Design the rocker that opens and closes all three poles of a breaker together. Datum: the middle of its fixed 2.5 mm glass-fibre axle; x along the axle, y up, z forward.

- Contact guides at x = -14.5, 0 and 14.5, y = -28.5, their flat tops at z = -1.7 when open and reaching up to y = -25.2. Below y = -29 a trip striker, waiting at z = 4.8, must be free to hit each top. Each pushes forward with 5.6 N and must be let forward 4 mm, with about 1 mm to spare.
- Opening spring, 6.8 mm inside, at x = 0, y = -16, its end at z = 7.8. It pushes back with 36 to 45 N.
- A steel lever's fork, 4.6 mm wide, at x = 12, y = -21.5, z = 36.3 to 37.5. It moves the rocker both ways with 20 N, through a 4.8 mm slot in a plate at z = 34. A second plate, at z = 38.8, has a slot of the same width for whatever swings up through the fork.
- Stops: two walls at x = ±7.25, level with z = 0, from about y = -21 to -6.
- An auxiliary switch, reached through an opening at x = -5 to -1, y = -4.9 to 3.6, z = 23.8, needs 3 mm of movement.

The poles are live. 300,000 a year.

One part spans three live phases and carries 45 N, so it is moulded in PBT-GF30, flame retardant and stiff.

Three arms end in rounded noses of 1.7 mm radius that bear on the guides at y = -26.5, clear of the strikers. A beam 38.4 mm long joins the arms and rests on the walls at OFF. It is cored from behind with eight pockets, and the ribs left between them resist twisting. The axle runs in 2.65 mm bores.

At OFF the opening spring gives 36 x 16 = 576 Nmm against the guides' 3 x 5.6 x 26.5 = 445 Nmm, so the contacts stay open. A 6.2 mm ring centres the spring.

A round post stands up into the fork. It tapers by draft from 4.6 mm to 3.9 mm, so it enters the fork and both plates' slots freely; it reaches the front plate only as it swings to ON. A web backs it to z = 31.3; above that, 20 N over 5.5 mm bends it with 18 MPa. A separate finger, 23.3 mm tall, moves about 4.5 mm for the auxiliary switch.

CAD program (build123d, mm):

```python
"""Crossbar. A rocker across the three poles; its post stands in the contact lever's fork, and its finger works a front auxiliary switch.

The axle's middle, the brief's datum, is at y = 28.5, z = 33.2 here.
"""

from build123d import *

DRAFT = 0.55
HALF = 22.5
NOSE = 22.6
PITCH = 14.5
POLES = (-PITCH, 0, PITCH)
BAY_FLOOR = 57
BAR_HALF = 4
GUIDE_TOP = 31.5
AXLE_Y = 28.5
AXLE_Z = 33.2
AXLE_BORE = 2.65
CROSSBAR_TOP = 41
CROSSBAR_HALF = 19.2
OPENING_Y = 12.5
FRAME_Z = 67
FRONT_Z = 72
LEVER_T = 1.2
PLAY = 0.1
LATCH_Z = FRONT_Z - PLAY - LEVER_T
POST = Vector(12, 7)
CUT, KEEP = Mode.SUBTRACT, Mode.INTERSECT
EACH_POLE = [(x, 0) for x in POLES]


def rise(sketch, z0, z1, mode=Mode.ADD, draft=None):
    """Extrudes a sketch from z0 to z1. If longer than 3 mm it narrows toward z1 by the mould's draft."""
    taper = DRAFT * (abs(z1 - z0) > 3) if draft is None else draft
    solids = extrude(sketch.sketch, abs(z1 - z0), taper=taper, mode=Mode.PRIVATE).solids()
    add([Pos(0, 0, z0) * (s if s.center().Z * (z1 - z0) > 0 else s.mirror(Plane.XY)) for s in solids], mode=mode)


def block(x0, x1, y0, y1, z0, z1, mode=Mode.ADD, draft=None, r=0, pair=False):
    """A rectangular pad or pocket; pair mirrors it to the other side."""
    with BuildSketch() as s:
        outline([(x0, y0), (x1, y0), (x1, y1), (x0, y1)], r)
        if pair:
            mirror(about=Plane.YZ)
    rise(s, z0, z1, mode, draft)


def disc(d, z0, z1, at=(0, 0), mode=Mode.ADD, draft=0):
    """A round boss or hole along Z."""
    with BuildSketch() as s:
        circles(d, at)
    rise(s, z0, z1, mode, draft)


def outline(points, r=0, mode=Mode.ADD):
    """A polygon with round corners, in a sketch."""
    face = Face(Wire.make_polygon(points))
    face = face.fillet_2d(r, face.vertices()) if r else face
    add(face if face.normal_at().Z > 0 else -face, mode=mode)


def circles(d, *centres, mode=Mode.ADD):
    with Locations(*centres):
        Circle(d / 2, mode=mode)


def along_x(points, x0, x1, mode=Mode.ADD, r=0):
    """A profile of (y, z) points, extruded from x0 to x1."""
    with BuildSketch(Plane.YZ.offset(x0)) as s:
        outline(points, r)
    add(extrude(s.sketch, x1 - x0, dir=(1, 0, 0), mode=Mode.PRIVATE), mode=mode)


def along_y(points, y0, y1, mode=Mode.ADD, sides=(1, -1)):
    """A profile of (x, z) points, extruded from y0 to y1, on both sides."""
    with BuildSketch(Plane.XZ.offset(-y0)) as s:
        for side in sides:
            outline([(side * x, z) for x, z in points])
    add(extrude(s.sketch, y1 - y0, dir=(0, 1, 0), mode=Mode.PRIVATE), mode=mode)


def roller(d, x0, x1, y, z, mode=Mode.ADD):
    """A round boss or hole along X."""
    with Locations(((x0 + x1) / 2, y, z)):
        Cylinder(d / 2, abs(x1 - x0), rotation=(0, 90, 0), mode=mode)


with BuildPart() as p:
    with Locations(*EACH_POLE):
        block(-1.5, 1.5, 2, AXLE_Y, AXLE_Z, CROSSBAR_TOP)
        roller(2 * (AXLE_Z - GUIDE_TOP), -2.5, 2.5, 2, AXLE_Z)
    along_x([(0, GUIDE_TOP), (0, AXLE_Z + 0.4), (3, AXLE_Z + 1), (9, AXLE_Z + 4.5), (19, CROSSBAR_TOP), (AXLE_Y, AXLE_Z + 2.3), (AXLE_Y, GUIDE_TOP - 1)], -HALF, HALF, KEEP)
    with Locations(*EACH_POLE):
        roller(4.8, -BAR_HALF, BAR_HALF, AXLE_Y, AXLE_Z)
    block(-CROSSBAR_HALF, CROSSBAR_HALF, 8, 20, AXLE_Z, CROSSBAR_TOP)
    block(POST.X - 1.5, POST.X + 1.5, POST.Y, 19, CROSSBAR_TOP, FRAME_Z - 2.5)
    block(6, POST.X, 8.2, 10.7, CROSSBAR_TOP, FRAME_Z - 5)  # gussets
    along_y([(6, CROSSBAR_TOP), (POST.X - 1.5, FRAME_Z - 5), (5, FRAME_Z - 5)], 8, 20, CUT, (1,))
    along_x([(19, CROSSBAR_TOP), (20, FRAME_Z - 2.5), (9, FRAME_Z - 2.5)], 5, 20, CUT)
    disc(4.6, AXLE_Z, LATCH_Z + 0.5, POST, draft=DRAFT)
    block(-4, -1.2, NOSE + 1.4, NOSE + 3.8, AXLE_Z, BAY_FLOOR - 0.5)
    with GridLocations(PITCH / 3, 0, 8, 1):  # cored, with ribs against twisting
        block(-1.1, 1.1, 10.2, 17.8, AXLE_Z, CROSSBAR_TOP - 2, CUT)
    disc(6.2, CROSSBAR_TOP, CROSSBAR_TOP + 2, (0, OPENING_Y))
    disc(3.8, CROSSBAR_TOP, CROSSBAR_TOP + 2, (0, OPENING_Y), CUT)
    roller(AXLE_BORE, -HALF, HALF, AXLE_Y, AXLE_Z, CUT)

result = p.part
```
